Two of these members run fore and aft in the welded steel chassis of a push-around building machine; 400 are needed a year. Each fills the 370 mm between the front and back chassis tubes, which are 40 mm high. On top it carries a 20 mm square battery runner, welded along the 110 mm nearest the front. Below, a removable 1 mm floor sheet is held by M4 screws at mid-length and 150 mm to each side of it. Half the battery's weight, tripled for bumps, comes to 250 N. Water and mortar splash the underside.

The load hardly matters. Even at mid-span, 250 N x 370 / 4 is 23 N m, and a 40 x 40 x 3 mm square tube sees under 5 MPa. The neighbours set the size: at 40 mm high, the tube lies flush with the chassis tubes above and below, so runner and floor sheet both meet flat faces.

It is S235 tube sawn square to 370 mm, with three holes drilled in its underside. Once both ends are welded shut, nobody can hold a nut inside, so the floor's M4 screws go into threads in the bottom wall. At 3 mm, that wall gives about four turns of thread. The three holes are tapped after welding, which keeps spatter and heat away from the threads.

CAD program (CadQuery, mm):

```python
"""Bearer. Carries the battery's runner above and the floor pan below"""

import cadquery as cq

SIDES = (-1, 1)
DEPTH = 490
TUBE_W = 60
SIDE_L = DEPTH - 2 * TUBE_W
SQUARE = 40
BEARER_X = 180
BEARER_T = 3
PAN_SCREWS = [(s * BEARER_X, y) for s in SIDES for y in (-150, 0, 150)]


def tube(w, h, t, length):
    outer = cq.Workplane("XY").box(w, length, h).edges("|Y").fillet(t + 1)
    inner = cq.Workplane("XY").box(w - 2 * t, length, h - 2 * t).edges("|Y").fillet(1)
    return outer.cut(inner)


screw_holes = (
    cq.Workplane("XY", origin=(0, 0, -SQUARE / 2))
    .pushPoints([(0, y) for x, y in PAN_SCREWS if x > 0])
    .circle(4 / 2)
    .extrude(BEARER_T)
)

result = tube(SQUARE, SQUARE, BEARER_T, SIDE_L).cut(screw_holes)
```
